- Tray of a plug-in battery for a toy quadcopter; slides in from the tail, front end first.
- Datum: outer bottom z = 0, front face y = 0, centre x = 0.
- Bay: 28.4 mm wide. 45° keys in its mouth pass x ±12.55 at z 0; the pack must enter one way up only.
- Flat lid, 28 x 53.3 mm, underside at z 11.7, permanently closed. Its latch, 16 mm wide, crosses the rear wall with its underside at z 11.4 and bends down over 1 mm.
- Cell: 25 x 42 x 7.5 mm, its long edges rounded 2.25 mm, on 0.5 mm tape.
- Power socket: 10 mm wide, z 6.2 to 11.7, flush with the front. Below it a micro-USB socket, 7.5 mm wide, z 3.6 to 6.2.
- Charge board under that: 19 x 7.8 x 0.8 mm, from y 1.1, with 1.4 mm holes at x ±7.3, y 3.2. Its lamp, facing down at x -7.3, y 7.2, must be seen.
- 200,000 a year.

The bay and the lid leave little choice outside, so I use 0.9 mm ABS walls to save room and mass. The 25 mm cell keeps about half a millimetre each side.

The lower long edges are bevelled 1.6 mm at 45° and pass the mouth's keys. Upside down, the square lid edges would meet them. The corners between floor and walls are rounded, 0.5 mm inside and 1.4 mm outside, so the wall stays even.

The lid is welded ultrasonically, so the rim carries a ridge 0.3 mm high that melts first. The ridge stops at two openings: a stepped one at the front, which the two sockets fill, and one at the rear, 17.2 mm wide at its foot. That one lets the latch bend 1.35 mm before it lands.

The charge board sits on two posts and a ledge at z 2.8, located by 1.3 mm pegs. The ledge backs the board under the USB socket. A 1.1 mm pinhole shows the lamp.

CAD program (build123d, mm):

```python
"""Battery case. Drawn in the craft's place: the outer bottom is at z = 2.1 and the front face at y = 4, where the brief has 0 for both."""

import math
from build123d import *

THIN = 0.9  # walls and floor
DRAFT = 1.5  # default of drafted(), which no face of this part uses
RIB_DRAFT = 0.7  # walls, posts and ledge
SHUT_OFF = 3  # draft of windows' edges, along which the mould's halves shut on each other
CORNER_R = 0.5
FIT = 0.2  # play across a moulded seat
LEAD_IN = 0.3
PACK_HALF = 14
PACK_Y = (4, 57.3)
PACK_Z = (2.1, 14.7)
PACK_KEY = 1.6  # the pack's lower edges are bevelled and the bay's mouth is filled to match, so it goes in one way up
WELD_RIDGE = 0.3  # energy director on the case's rim
LATCH_W = 16
LATCH_GAP = 0.6
LATCH_END = 60
LATCH_STOP = 1.65
PACK_SOCKET = (10, 5, 5.5)
USB = (7.5, 5.6, 2.6)  # micro-USB B receptacle
CHARGER_Y = (5.1, 12.9)
CHARGER_PEG = 1.3
CHARGER_PEG_AT = (7.3, 7.2)
CHARGE_LAMP = (-7.3, 11.2)
BOARD_T = 0.8


def slope(degrees):
    return math.tan(math.radians(degrees))


def both_sides(half):
    """A whole outline from its half at +x."""
    return [*half, *[(-c[0], *c[1:]) for c in reversed(half) if c[0]]]


def oblong(x0, x1, y0, y1, r=0):
    return [(x0, y0, r), (x1, y0, r), (x1, y1, r), (x0, y1, r)]


def centred(w, h, r=0, at=(0, 0)):
    return oblong(at[0] - w / 2, at[0] + w / 2, at[1] - h / 2, at[1] + h / 2, r)


def outline(corners, z=0, inset=0, least=0.2):
    """A closed wire at height z through corners (x, y, radius), set in all round; a rounded corner keeps the radius least."""
    if sum(a[0] * b[1] - b[0] * a[1] for a, b in zip(corners, [*corners[1:], corners[0]])) < 0:
        corners = corners[::-1]
    points, bends, edges = [Vector(c[0], c[1], z) for c in corners], [], []
    for k, p in enumerate(points):
        a, b = (p - points[k - 1]).normalized(), (points[(k + 1) % len(points)] - p).normalized()
        turn, inward = math.atan2(a.cross(b).Z, a.dot(b)), Vector(-a.Y - b.Y, a.X + b.X)
        way, tip = math.copysign(1, turn), p + inward * (inset / (1 + a.dot(b)))
        r = max(corners[k][2] - way * inset, least) if len(corners[k]) > 2 and corners[k][2] else 0
        reach = r * math.tan(abs(turn) / 2)
        bends.append((tip - a * reach, tip + inward.normalized() * (way * r * (1 / math.cos(turn / 2) - 1)), tip + b * reach))
    for (start, middle, end), following in zip(bends, [*bends[1:], bends[0]]):
        if (end - start).length > 1e-6:
            edges.append(Edge.make_three_point_arc(start, middle, end))
        if (following[0] - end).length > 1e-6:
            edges.append(Edge.make_line(end, following[0]))
    return Wire(edges)


def tapered(corners, *levels, least=0.2):
    """A solid through one outline at several levels (z, inset)."""
    return Solid.make_loft([outline(corners, z, inset, least) for z, inset in sorted(levels)], ruled=True)


def drafted(corners, wide, narrow, inset=0, draft=DRAFT):
    """A prism that has its outline at the height wide and leans in toward the height narrow."""
    return tapered(corners, (wide, inset), (narrow, inset + abs(narrow - wide) * slope(draft)))


def rib(corners, tip, root, draft=RIB_DRAFT):
    """A prism that has its outline at its tip and thickens toward its root."""
    return drafted(corners, tip, root, draft=-draft)


def slab(corners, z0, z1, inset=0):
    return Solid.extrude(Face(outline(corners, z0, inset)), (0, 0, z1 - z0))


def pin(d, at, z0, z1):
    return Solid.make_cylinder(d / 2, abs(z1 - z0), Plane((*at, min(z0, z1))))


def cone(at, z0, d0, z1, d1):
    (z0, d0), (z1, d1) = sorted([(z0, d0), (z1, d1)])
    return Solid.make_cone(d0 / 2, d1 / 2, z1 - z0, Plane((*at, z0)))


def peg(d, at, tip, root, draft=RIB_DRAFT):
    """A boss or core pin of diameter d at its tip."""
    return cone(at, tip, d, root, d + 2 * abs(tip - root) * slope(draft))


def rounded(shape, radius, low=-math.inf, high=math.inf):
    """The solid with a radius on each sharp edge that lies between two heights."""
    solid, sides = shape.solid(), {}
    for face in solid.faces():
        for edge in face.edges():
            sides.setdefault(edge, []).append(face.normal_at(edge @ 0.5))
    return solid.fillet(radius, [edge for edge, normals in sides.items() if low < edge.center().Z < high and normals[0].get_angle(normals[-1]) > 8])


def along_y(solid):
    """Lays a solid drawn along z on its side: its x and y become x and z, its z becomes y."""
    return solid.mirror(Plane.XY).rotate(Axis.X, 90)


def spigot(d, at, tip, root, draft=0):
    """A round pin with a lead-in at its tip."""
    neck = tip + math.copysign(LEAD_IN, root - tip)
    return cone(at, tip, d - 2 * LEAD_IN, neck, d).fuse(peg(d, at, neck, root, draft) if draft else pin(d, at, neck, root))


PACK = oblong(-PACK_HALF, PACK_HALF, *PACK_Y, 1.5)
LID_Z = PACK_Z[1] - THIN
SOCKET_Z = LID_Z - PACK_SOCKET[2]
CHARGER_Z = SOCKET_Z - USB[2] - BOARD_T
CHARGER_PEGS = [(side * CHARGER_PEG_AT[0], CHARGER_PEG_AT[1]) for side in (1, -1)]


def case_body(inset=0):
    """The case with its keying bevels; set in by a wall, the room in it."""
    x, z = PACK_HALF - PACK_KEY - 0.15 - inset * math.sqrt(2), PACK_Z[0]
    keyed = along_y(slab(both_sides([(x - 1, z - 1), (x + 15, z + 15)]), 0, LATCH_END))
    return drafted(PACK, LID_Z, PACK_Z[0] + inset, inset, RIB_DRAFT) & keyed


def case_notches():
    """For the two sockets, which fill them, and under the latch."""
    notch = lambda w, y, z: rib(centred(w, 3, at=(0, y)), z, LID_Z + 1, SHUT_OFF)
    return [notch(PACK_SOCKET[0] + FIT / 2, PACK_Y[0], SOCKET_Z), notch(USB[0] + FIT, PACK_Y[0], CHARGER_Z + BOARD_T),
            notch(LATCH_W + 2 * LATCH_GAP, PACK_Y[1], LID_Z - LATCH_STOP)]


def weld_ridge(grow=0):
    """The energy director along the case's rim, left out at the notches; grow widens its crest, and is 0 here."""
    middle, foot, crest, top = THIN / 2, 0.25, 0.03 + grow, LID_Z + WELD_RIDGE - 0.04 * bool(grow)
    ring = tapered(PACK, (LID_Z, middle - foot), (top, middle - crest)).cut(tapered(PACK, (LID_Z, middle + foot), (top, middle + crest)))
    return ring.cut(*case_notches())


with BuildPart() as case:
    add(rounded(case_body(), CORNER_R + THIN, high=SOCKET_Z - 1))
    add([rounded(case_body(THIN), CORNER_R, high=SOCKET_Z - 1), *case_notches()], mode=Mode.SUBTRACT)
    add(weld_ridge())
    # pegs and a ledge for the charge board, and a pinhole for its lamp
    floor = PACK_Z[0] + THIN / 2
    add([peg(CHARGER_PEG + 1.1, at, CHARGER_Z, floor) for at in CHARGER_PEGS])
    add([spigot(CHARGER_PEG, at, CHARGER_Z + BOARD_T + 0.5, CHARGER_Z) for at in CHARGER_PEGS])
    add(rib(oblong(-USB[0] / 2, USB[0] / 2, PACK_Y[0] + 0.6, CHARGER_Y[0] + 0.6), CHARGER_Z, floor))
    add(pin(1.1, CHARGE_LAMP, 0, CHARGER_Z), mode=Mode.SUBTRACT)

result = case.part
```
